The back of a small lighting board is exposed when a fitter reaches behind the camera. It needs a guard against fingers and tools.

Put zero at the lower of the two M2 posts that carry the board; the other post is 34.4 mm above. The board reaches from x -15.5 to 10.9 and from y -4.4 to 37, with its right-hand corners cut off at a slant. No parts or leads stand on the back. Insulating washers, 0.3 mm thick, lie on the board at both posts. A can's ear begins at y 37.4, so nothing may rise above that. Assume a push of 10 N between the posts. 800 a year.

With no parts to clear, a flat plate on the two posts is enough. It is laser-cut from 0.8 mm 5052 and needs no bend.

The outline follows the board and projects 1.5 mm beyond its right edge, where a hand arrives, 0.6 mm below it and 0.2 mm at the left. At the top it ends level with the board at y 37, 0.4 mm under the can's ear. Two 2.2 mm holes take the M2 screws.

The washers leave a gap of 0.3 mm, so stiffness decides the thickness. A push of 10 N midway between posts 34.4 mm apart bends a 28 mm wide plate by about 0.1 mm. At 0.5 mm thick it would bend four times as far and touch the board. The left edge, 15.7 mm from the posts, is softer.

The model, in OpenSCAD:

```openscad
// Board guard. The brief's zero, the lower post, stands here at x 76.1, y 7; x and y run the same way.

$fn = 96;

eps = 0.01;

CLEAR = 2.2;
THIN_T = 0.8;  // thickness of the sheet
POSTS = [[76.1, 41.4], [76.1, 7]];
GUARD = [[60.4, 44], [84, 44], [88.5, 36], [88.5, 20], [81.3, 3], [76, 2], [60.4, 2]];
SHARP = [GUARD[2], GUARD[3], GUARD[4]];  // corners without a radius
CORNER_R = 1;

module outline() {
    hull() {
        offset(r = CORNER_R) offset(delta = -CORNER_R) polygon(GUARD);
        polygon(SHARP);
    }
}

module guard() {
    difference() {
        linear_extrude(THIN_T) outline();
        for (p = POSTS)
            translate([p[0], p[1], -eps]) cylinder(d = CLEAR, h = THIN_T + 2 * eps);
    }
}

guard();
```
